- Covers the screws and leads where an arm tube meets the back of an actuator. Carries no load beyond knocks.
- Datum: centre of the actuator's back, which has a 33.5 mm radius; tube along +x.
- Beneath it: a metal foot of 31 mm radius, 5 mm thick, with M5 heads up to z = 10 and M2.5 fixing threads on a 28.3 mm radius at 96°, 180° and 264°.
- Beside it: a tube clamp from x = 12.5, 48 mm wide, with a flat top at z = 38 and 10 mm bevels at 45°. Below z = 19.5 it keeps the foot's 31 mm radius, so there it starts about 57 mm wide.
- Leads of 3 and 5 mm pass out on the +y side at about z = 15 to 22, just before the clamp. They are already plugged in when the cover goes on.
- 100 a year, indoors, taken off for service.

A hollow double-curved shell with deep screw wells suits powder printing in PA12: no tool, and no supports to clean out of the inside.

The base matches the actuator's 33.5 mm radius and clears the 31 mm foot. The shell narrows upward and leans toward the tube, and is cut flat at z = 38 and along the clamp's bevels, so the two surfaces run on. It ends 0.2 mm short of the clamp. The wall is 1.8 mm at the base, the flat top and the bevels, about 1.6 mm on the sloping back, and 1 mm round the screw wells.

Three 7 mm posts stand on the foot. Their M2.5×8 screws seat 4 mm above it, down 5 mm wells, which leaves 4 mm of thread in the foot.

Each side has a window from z = 8 to 27 that runs out at the clamp's edge. The leads use the one at +y and slip in from that edge, so nothing needs unplugging.

The part in CadQuery (millimetres):

```python
"""Large dome."""

from math import cos, radians, sin, sqrt
import cadquery as cq


def polar(radius, angle, centre=(0, 0)):
    return (centre[0] + radius * cos(radians(angle)), centre[1] + radius * sin(radians(angle)))


SEAT_T = 5
TUBE_START = 12.5
TUBE_AXIS = 20
CLAMP_W = 48
CAP_H = 18
CAP_EDGE = 10
DOME_WALL, DOME_PLAY, DOME_SEAT, DOME_BOSS = 1.8, 0.2, 4, 7
LARGE_DOME = [(0, 0, 33.5), (8, 0, 33.5), (16, 1, 32), (24, 3, 29), (31, 6, 24.5), (36, 9.5, 19), (40, 12.5, 10)]  # height, shift toward the tube, radius
LARGE_DOME_SCREWS = [polar(28.3, a) for a in (96, 180, 264)]
LARGE_DOME_WINDOW = (1, 8, 27, 8)


def block(x0, x1, y0, y1, z0, z1):
    return cq.Workplane("XY", origin=(x0, y0, z0)).box(x1 - x0, y1 - y0, z1 - z0, centered=False)


def dome_body(rows, inset):
    """Lofted through circles, and faceted where it meets the clamp cap."""
    top, w = TUBE_AXIS + CAP_H - inset, 40
    side = TUBE_AXIS + CAP_H + CLAMP_W / 2 - CAP_EDGE - inset * sqrt(2)
    circles = []
    for z, shift, radius in rows:
        lean = max(z - 20, 0) / 20
        centre = cq.Vector(shift, 0, z - inset * (lean if z else 1))
        circles.append(cq.Wire.makeCircle(radius - inset, centre, cq.Vector(0, 0, 1)))
    facets = (
        cq.Workplane("YZ", origin=(-2 * w, 0, 0))
        .polyline([(-w, -5), (w, -5), (w, side - w), (side - top, top), (top - side, top), (-w, side - w)])
        .close()
        .extrude(4 * w)
    )
    return cq.Workplane(obj=cq.Solid.makeLoft(circles)).intersect(facets)


def make_dome(rows, window, screws, foot):
    """A thin cover over the metal foot's screws and the leads, with a cable window on each side."""
    posts = cq.Workplane("XY", origin=(0, 0, foot)).pushPoints(screws).circle(DOME_BOSS / 2).extrude(40)
    x0, z0, z1, radius = window
    opening = block(x0, 40, -50, 50, z0, z1).edges("|Y").fillet(radius)
    return (
        dome_body(rows, 0)
        .cut(dome_body(rows, DOME_WALL).cut(posts))
        .cut(block(TUBE_START - DOME_PLAY, 50, -50, 50, -1, 49))
        .cut(opening)
        .copyWorkplane(cq.Workplane("XY", origin=(0, 0, 40)))
        .pushPoints(screws)
        .cboreHole(2.9, 5, 40 - foot - DOME_SEAT, 40 - foot)
    )


result = make_dome(LARGE_DOME, LARGE_DOME_WINDOW, LARGE_DOME_SCREWS, SEAT_T)
```
